A removable wing hangs on a tube that slides into sockets in body and wing. Each socket's inner end needs a block that holds it and takes the screw locking the tube. One design should serve all four places, eight a year.

Datum: the socket's axis, level, crossed by the upright screw's axis.
- Socket: 38 mm outside, with 5.2 mm cross-holes for the screw
- Screw: M5 x 55, driven from above, its head seated 25 mm above the socket's axis
- In the body: the block is bonded between two plywood frames 50 mm apart, the socket midway. A guide tube, 11 mm outside, stands on the block round the screw's head.
- In the wing: it is bonded to a rib face 15 mm outboard of the screw, and to a filler block 25 mm ahead of the socket's axis
- Load: 1.1 kN up or down from the socket at 4 g
- The body's screws are undone for every transport.

Eight blocks a year, each with crossing bores and a collar, suit powder printing in PA12: no fixture, and it bonds to plywood.

The block is 50 mm wide to fill the gap between the frames and 30 mm long to reach the rib. Its 38.2 mm bore leaves 5.9 mm at the sides and above. Below, it runs to 32 mm, because the thread sits there: an M5 insert 8 mm long, with 4.9 mm left between it and the socket. Nylon threads would wear with repeated use.

In the body, the two bonded sides are 30 x 39 mm each, so 1100 N gives 1100 / 2340 = 0.47 MPa in the glue. The 9 mm chamfers on the edges parallel to the socket take off material where the wall is thickest.

A collar 8 mm high holds the guide tube, and a small cone under it leads the screw into its 5.4 mm hole.

The part in build123d (millimetres):

```python
"""Lock block. Holds a socket's inner end and takes the lock screw."""

from build123d import *

SOCKET_D = 38
LOCK_L = 30
LOCK_W = 50
LOCK_UP = 25
LOCK_DOWN = 32
GUIDE_TUBE, GUIDE_COLLAR = (11, 1, 93), (16, 8)  # leads the body's lock screw from the skin to its block
LOW = (Align.CENTER, Align.CENTER, Align.MIN)
HIGH = (Align.CENTER, Align.CENTER, Align.MAX)

with BuildPart() as block:
    with Locations((0, 0, -LOCK_DOWN)):
        Box(LOCK_L, LOCK_W, LOCK_UP + LOCK_DOWN, align=LOW)
    chamfer(block.edges().filter_by(Axis.X), 9)
    Cylinder(SOCKET_D / 2 + 0.1, LOCK_L, rotation=(0, 90, 0), mode=Mode.SUBTRACT)
    Cylinder(2.7, 100, mode=Mode.SUBTRACT)
    with Locations((0, 0, LOCK_UP)):
        Cylinder(GUIDE_COLLAR[0] / 2, GUIDE_COLLAR[1], align=LOW)
        Cylinder(GUIDE_TUBE[0] / 2 + 0.1, GUIDE_COLLAR[1], align=LOW, mode=Mode.SUBTRACT)
        Cone(2.7, 3.4, 1.2, align=HIGH, mode=Mode.SUBTRACT)
    with Locations((0, 0, -LOCK_DOWN)):
        Cylinder(3, 8, align=LOW, mode=Mode.SUBTRACT)

result = block.part
```
